In the drive box of a force-feedback glove, this part winds one digit's 0.6 mm cord. The cord runs off at 12.6 mm from the axis with up to 90 N, and a fist draws out 64 mm.

It turns on a 7 mm shaft between a fixed boss below, 11 mm across, and a driver disc above, 5.8 mm apart. The cord's line is 2.9 above the boss. A round shroud of 14.3 radius encloses it, with 3.3 mm of free depth beside the boss.

The disc has a radius of 11.2 and a tooth out to 13.9 that fills 26° and is 3.5 high. That tooth must carry this part along one way, or hold it back, and otherwise leave it free for the cord's whole stroke.

A spiral spring, 3 mm wide, hooks on the shaft and has to hook on here at about 10.9 radius to keep the cord wound. Five a box, 100 a year.

The drum's floor is 12.3 mm in radius, which puts the cord's middle at 12.6. The groove is 2 mm wide between flanges of 13.9, only 0.4 inside the shroud, so a slack cord can't climb out.

The spring lives inside the drum, in a room of 10.2 radius above a 2 mm web, with a 0.6 mm slot for its hook.

On top stands a tooth from 11.5 to 13.9 radius, 3 high and 26° wide. With the driver's 26° that leaves 308°, or over 67 mm of cord, for the 64 needed. At 90 N its root shears at about 6.5 MPa.

The cord goes through a slanting 1.2 mm hole in the web and is knotted underneath, where there is room.

Sintered PA12 runs dry on the shaft in a 7.3 bore, and the powder holds up the groove without support.

The model, in FreeCAD:

```python
"""Spool. z = 0 is its underside, 0.2 mm above the fixed boss."""

import FreeCAD as App
import Part
from FreeCAD import Vector

LEAD_IN = 0.3
SPOOL_R, SPOOL_FLANGE_R, SPOOL_H, SPOOL_GROOVE, SPOOL_WEB, SPOOL_ROOM_R, SPOOL_EYE_D = 12.3, 13.9, 5.4, 2, 2, 10.2, 1.2
HUB_R = 11.2
HUB_T = 3.5
ARBOR_D = 7
DOG_ANGLE = 26
SPIRAL_HOOK = 1.2


def block(x, y, z):
    """A box between two values on each axis."""
    return Part.makeBox(abs(x[1] - x[0]), abs(y[1] - y[0]), abs(z[1] - z[0]), Vector(min(x), min(y), min(z)))


def rod(start, end, d):
    way = Vector(*end) - Vector(*start)
    return Part.makeCylinder(d / 2, way.Length, Vector(*start), way)


def led_hole(shape, start, end, d, through=True):
    """A bore with a lead-in chamfer at its mouth, or at both."""
    shape = shape.cut(rod(start, end, d))
    for a, b in [(start, end), (end, start)][:1 + through]:
        shape = shape.cut(Part.makeCone(d / 2 + LEAD_IN, d / 2, LEAD_IN, Vector(*a), Vector(*b) - Vector(*a)))
    return shape


def about(width):
    return -width / 2, width / 2


def dog(inner, start, z):
    """A tooth from a radius out to the spool's rim, between two heights."""
    base, up = Vector(0, 0, z[0]), Vector(0, 0, 1)
    tooth = Part.makeCylinder(SPOOL_FLANGE_R, z[1] - z[0], base, up, DOG_ANGLE)
    tooth = tooth.cut(Part.makeCylinder(inner, z[1] - z[0], base))
    return tooth.rotated(Vector(0, 0, 0), up, start)


spool = Part.makeCylinder(SPOOL_FLANGE_R, SPOOL_H)
groove_base = Vector(0, 0, (SPOOL_H - SPOOL_GROOVE) / 2)
groove = Part.makeCylinder(2 * SPOOL_FLANGE_R, SPOOL_GROOVE, groove_base)
groove = groove.cut(Part.makeCylinder(SPOOL_R, SPOOL_GROOVE, groove_base))
spool = spool.cut(groove)
spool = spool.fuse(dog(HUB_R + 0.3, 0, (SPOOL_H, SPOOL_H + HUB_T - 0.5)))
spool = spool.cut(rod((0, 0, SPOOL_WEB), (0, 0, SPOOL_H), 2 * SPOOL_ROOM_R))
spool = led_hole(spool, (0, 0, SPOOL_WEB), (0, 0, 0), ARBOR_D + 0.3, False)
spool = spool.cut(block((0, -SPOOL_ROOM_R - SPIRAL_HOOK), about(0.6), (SPOOL_WEB, SPOOL_H)))
# After a dead turn the cord goes down through the web, and is knotted under it
spool = spool.cut(rod((0, SPOOL_R + 0.4, SPOOL_H / 2), (0, SPOOL_R - 2.8, -0.8), SPOOL_EYE_D))

result = spool
Part.show(result)
```
